At the rear of a rover, an instrument case rides beside a horizontal arm. This part carries the case. Datum: the centre line of the arm's top face, where the arm crosses the rover's middle; "out" is along the arm, "behind" is square to it.

- Arm: 30 mm wide, with a T-slot along its top for M6 slot nuts. It ends 440 out.
- Case: stands on four rubber mounts with M6 studs pointing down, at 31.5 and 111.5 behind, and 150 and 330 out.
- The studs' nuts must be reachable from below.
- A guard plate shares the arm's fixings at 290 and 420 out.
- Load: 3 kg at the middle of the mounts, 3 g on rough ground.
- Nothing more than 140 behind the datum.
- Outdoors. One a year.

Everything this part joins lies in one plane, so it is a flat plate, laser cut from 4 mm 5052 aluminium. It measures 141 × 308 mm.

Three 6.6 mm holes at 160, 290 and 420 mm out fix it to the arm's slot. The outer two also hold the guard. Four more take the mounts. The nearest studs are 16 mm from the arm's edge, so a spanner gets at their nuts from below.

The case hangs to one side. At 3 g its 90 N acts 56 mm from the arm's edge: 5 N·m, or about 6 MPa across the plate, which sags less than 0.1 mm. The plate levers on that edge and pulls each of the three screws with about 110 N, so it needs no stiffening rib. Round the mount holes 11 mm or more is left to the edge.

The model, in CadQuery:

```python
"""Sensor shelf."""

import cadquery as cq

CLEAR = {3: 3.4, 4: 4.5, 5: 5.5, 6: 6.6, 8: 9, 10: 11, 12: 13.5}  # ISO 273 medium
SMALL = 30
LARGE = 45
REAR_POST_X = 650
SLIDER_T = 15
GRAPE_ARM_L = 455
GRAPE_AT = (774, -240)
GRAPE_MOUNTS = (80, 180)
LEAF_ARM_Y = LARGE / 2 + SLIDER_T + SMALL / 2
GRAPE_ARM_X = REAR_POST_X + LEAF_ARM_Y
SHELF_T, SHELF_BOLTS = 4, (-160, -290, -420)

x0, y0 = -SMALL / 2, SMALL / 2 - GRAPE_ARM_L
x1, y1 = 126, -132

result = (
    cq.Workplane("XY", origin=(x0, y0, 0))
    .box(x1 - x0, y1 - y0, SHELF_T, centered=False)
    .edges("|Z")
    .fillet(4)
    .faces(">Z")
    .workplane(origin=(0, 0, 0))
    .pushPoints([(0, y) for y in SHELF_BOLTS])
    .hole(CLEAR[6])
    .faces(">Z")
    .workplane(origin=(GRAPE_AT[0] - GRAPE_ARM_X, GRAPE_AT[1], 0))
    .rarray(*GRAPE_MOUNTS, 2, 2)
    .hole(CLEAR[6])
)
```
